We bolt an upper frame and a handlebar plate onto the two chassis rails of an orchard vehicle. Each rail is rectangular steel tube, 60 mm high and 40 mm wide with a 2.5 mm wall. M10 flange bolts pass vertically through the middle of its 40 mm faces. Drawn to 20 kN, they would pull the thin faces together, so something inside the rail has to take that force.

Both 40 mm faces must stay flat afterwards, because the frame and the nuts seat on them. The rails can be drilled to suit your part. They are welded and powder coated, and live in mud and spray. There are five bolts in each rail, which makes 1,500 pieces a year.

The part has to carry 20 kN straight from one face of the rail to the other, so it is a plain sleeve exactly as long as the rail is high: 60 mm. Drill both faces 16.25 mm for it, so that its ends lie flush with them. I cut it from 16 x 2.5 mm S235 tube. The tube's own bore is 11 mm, the normal clearance for M10, so nothing needs boring.

Its section is 106 mm², which puts 189 MPa on it, below the steel's 235 MPa. A full-strength M10 preload of about 27 kN would exceed that, so the 20 kN limit belongs on the assembly sheet.

Both outer ends have a 1.5 mm chamfer. It gives the weld a groove at the rail's face, and the bead can be dressed flush without grinding it all away. The weld must fill it, as the bare end has only 38 mm² under the 20 kN. S235 welds readily to the rail and takes the same coat.

The model, in CadQuery:

```python
"""Rail sleeve."""

import cadquery as cq

CHASSIS_TUBE = (40, 60, 2.5)  # width, height, wall
SLEEVE_TUBE = (16, 2.5)
WELD_CHAMFER = 1.5  # for welds that are dressed flush

length = CHASSIS_TUBE[1]

result = (
    cq.Workplane("XY")
    .circle(SLEEVE_TUBE[0] / 2)
    .extrude(length)
    .edges("%CIRCLE")
    .chamfer(WELD_CHAMFER)
    .faces(">Z")
    .workplane()
    .hole(SLEEVE_TUBE[0] - 2 * SLEEVE_TUBE[1])
)
```
